- Job: keep a loose loading tray in place on an instrument's deck, yet let it lift straight off by hand for access to a water bath.
- Tray: flat acrylic, 441 × 103 × 6 mm.
- Deck: 2 mm sheet with a 220 × 66 mm opening, corner radius 4 mm. From the tray's centre, the opening's centre lies 40 mm to the right and 12.5 mm to the front.
- The tray carries a safety switch, so it must return to within 1 mm in both directions.
- Load: sideways pushes by hand while a 1.5 kg set of cells is slid across the tray.
- Below the deck there is 40 mm of free height. Expect splashes of warm water and dilute acid.
- 60 a year.

The opening already has the accuracy that the tray needs, so the locator is a plate that fills it. It measures 219.5 × 65.5 mm, which leaves 0.25 mm on each side: loose enough to lift out, and well inside the 1 mm that the switch allows. Long edges take a push over their whole length, where pegs would bear on points of a 2 mm sheet.

It is laser-cut from 4 mm acrylic. That passes through the deck and stands 2 mm below it, so the tray can't ride over the edge when it is pushed. The same material as the tray allows a solvent-cemented joint with no screw heads on the working surface.

The corners have the opening's own 4 mm radius. With the plate centred this leaves about 0.35 mm across each corner. When a push takes up the play on two edges at once, that gap closes too and the equal arcs meet. This does no harm: the tray still moves only 0.25 mm each way.

CAD program (OpenSCAD, mm):

```openscad
// Tray locator. Cemented under the loading tray, it lies in the deck's hatch.
//
// The origin is the centre of the hatch, not of the tray; the face at z = 4 is cemented to the tray.

$fn = 96;

hatch = [220, 66];
hatch_play = 0.5;
acrylic = 4;
corner_r = 4;

module rounded_rectangle(size, r) {
    offset(r = r)
        square([size.x - 2 * r, size.y - 2 * r], center = true);
}

linear_extrude(height = acrylic)
    rounded_rectangle([for (size = hatch) size - hatch_play], corner_r);
```
